Piston rod for a small air cylinder, 10,000 a year. Positions are from the housing's front face, with the rod drawn in.

- The tip stands 1 mm out of the face. The stroke is 5.2 mm outward.
- Seal from 2.5 to 4 mm, with a lip of 2.84 mm. A new seal is pushed on over the tip.
- Bush from 4.1 to 7.8 mm, 3.03 mm bore.
- A washer, 2.25 mm bore and 0.8 mm thick, is clamped against the rod from 14 mm on.
- Behind it comes a blind piston nut: from its front face a 2.1 mm pilot bore 1 mm deep, then M2 x 0.4 thread to 4.9 mm. It is tightened to 0.08 N m while a 2.5 mm spanner holds the tip.
- A ring magnet round the nut has to work switches outside the housing.
- Loads: 85 N along the rod, 5 N sideways at the extended tip. Air may be damp.

Damp air and the magnet both point to 304 stainless: it needs no plating, and it leaves the magnet's field to the switches. The rod is turned from both ends and ground to 2.99 mm for the seal and bush. With the tip out, 5 N acts 10.3 mm from the bush and bends it at 20 MPa.

The shoulder for the washer is 15 mm from the tip. A 2.08 mm spigot centres the nut, so the thread doesn't have to. Then come a 1.5 mm relief and 3 mm of M2 stud. Tightening pulls about 200 N, or 113 MPa in the relief.

The spanner flats are 2.5 mm across and 1.2 mm long, and stay 1.9 mm short of the seal with the rod in. They end in 30° ramps that a new seal can ride up. The tip tapers at 20° to 2.69 mm, inside the seal's lip.

The part in CadQuery (millimetres):

```python
"""Rod, built round Z from its tip at z = 0, which is 1 mm in front of the housing's face; Z points into the housing."""

from math import radians, tan
import cadquery as cq

STROKE = 5
TRAVEL = STROKE + 0.2  # buffer to buffer: the stroke is 5 +0.5/0, and must not fall short with thick buffers
EDGE = 0.1  # broken edges of the turned pieces
LEAD = 0.3  # twice the length of the spigot's lead-in
SEAL_LEAD = 20  # degrees a side of every cone that a seal passes
BORE_FLOOR = 7.1
ROD_SIZE = 3
ROD_D = ROD_SIZE - 0.01
ROD_PROUD = 1
FLATS, FLATS_LENGTH = 2.5, 1.2
TIP_LEAD = 0.15  # a side: the rod's end is smaller than the seal's lip
FLATS_RAMP = 30  # the bevel of each flat's shoulder is a plane that the seal's lip rides up
STUD_D = 2
STUD_LENGTH = 3
RELIEF_D, RELIEF_WIDTH, STUD_CHAMFER = 1.5, 0.6, 0.25
PILOT_D, PILOT_PLAY, PILOT_LENGTH = 2.1, 0.02, 0.7  # centres the nut
BUSH_FLANGE = 0.7
FRONT_BUFFER_THICK = 1
FRONT_BUFFER_START = BORE_FLOOR + BUSH_FLANGE
RETAINER_THICK = 0.8
PISTON_FRONT = FRONT_BUFFER_START + FRONT_BUFFER_THICK + TRAVEL
ROD_SHOULDER = ROD_PROUD + PISTON_FRONT
SPIGOT_D, SPIGOT_END = PILOT_D - PILOT_PLAY, ROD_SHOULDER + RETAINER_THICK + PILOT_LENGTH
STUD_START = SPIGOT_END + RELIEF_WIDTH
ROD_LENGTH = STUD_START + STUD_LENGTH

# Half section, as (radius, z)
profile = [
    (0, 0),
    (ROD_D / 2 - TIP_LEAD, 0),
    (ROD_D / 2, TIP_LEAD / tan(radians(SEAL_LEAD))),
    (ROD_D / 2, ROD_SHOULDER),
    (SPIGOT_D / 2, ROD_SHOULDER),
    (SPIGOT_D / 2, SPIGOT_END - LEAD / 2),
    (SPIGOT_D / 2 - EDGE / 2, SPIGOT_END),
    (RELIEF_D / 2, SPIGOT_END),
    (RELIEF_D / 2, STUD_START),
    (STUD_D / 2, STUD_START),
    (STUD_D / 2, ROD_LENGTH - STUD_CHAMFER),
    (STUD_D / 2 - STUD_CHAMFER, ROD_LENGTH),
    (0, ROD_LENGTH),
]
rod = cq.Workplane("XZ").polyline(profile).close().revolve(360, (0, 0), (0, 1))

# Spanner flats, with a broken edge in front and a ramp behind
ramp = (ROD_SIZE - FLATS) / 2 / tan(radians(FLATS_RAMP))
flat = (
    cq.Workplane("YZ")
    .polyline([
        (FLATS / 2 - EDGE, 0),
        (ROD_SIZE / 2, 0),
        (ROD_SIZE / 2, FLATS_LENGTH + ramp),
        (FLATS / 2, FLATS_LENGTH),
        (FLATS / 2, EDGE),
    ])
    .close()
    .extrude(ROD_SIZE, both=True)
)

result = rod.cut(flat).cut(flat.mirror("XZ"))
```
